In a plate stacker, a small lift carries a sprung steel jaw whose tail hangs down behind it. A fixed cam on the machine's rear wall must push that tail forward, and so hold the jaw open, while the lift is low.
- Fixed to an M4 stud that stands 8 mm out of the wall.
- The tail, 6 mm wide, must be stopped 23 mm from the wall's face.
- It slides up and down across the cam's end at 20 mm/s and presses on it with up to 4 N, along the stud.
- On the way down the tail arrives with a slanting face and must ride on without catching.
- No lubrication; splashes of water and 70% ethanol.
- 300 a year.

Steel has to slide dry on this part under a light load, which suits acetal. It also stands water and ethanol. The shape is round, so it is turned from bar.

The length is 23 mm, set by the wall and the tail. The diameter is 10 mm, which leaves 3 mm of plastic round the M4 thread. That thread is 10 mm deep, so the 8 mm stud never bottoms and the cam seats flat on the wall.

The free end is rounded at 4 mm radius, down to a flat 2 mm across. The slanting tail meets a curve instead of an edge, and the cam works the same however far it is turned on its stud. No locating feature is needed.

The model, in OpenSCAD:

```openscad
// Jaw cam.

$fn = 96;

FLOOR_BACK = 71.5;
BASE_T = 2;
JAW_Y = 43;
CAM_Y = JAW_Y + 3.5;
CAM_D = 10;
CAM_L = FLOOR_BACK - BASE_T - CAM_Y;
eps = 0.01;

// Hole that starts at z = 0, goes up and ends in the drill's point.
module blind(d, depth) {
    rotate_extrude()
        polygon([
            [0, -eps],
            [d / 2, -eps],
            [d / 2, depth],
            [0, depth + 0.3 * d]
        ]);
}

module tapped(d, pitch, depth) {
    blind(d - pitch, depth + 3 * pitch);
    translate([0, 0, -eps])
        cylinder(d = d, h = depth + eps);
}

// Cylinder on z = 0 with its top edge rounded by r.
module rounded_cylinder(d, h, r) {
    steps = 24;
    rotate_extrude()
        polygon(concat(
            [[0, 0], [d / 2, 0]],
            [for (i = [0 : steps])
                let (a = 90 * i / steps)
                [d / 2 - r + r * cos(a), h - r + r * sin(a)]],
            [[0, h]]
        ));
}

STUD_D = 4;

module cam() {
    difference() {
        rounded_cylinder(CAM_D, CAM_L, CAM_D / 2 - 1);
        tapped(STUD_D, 0.7, 10);
    }
}

cam();
```
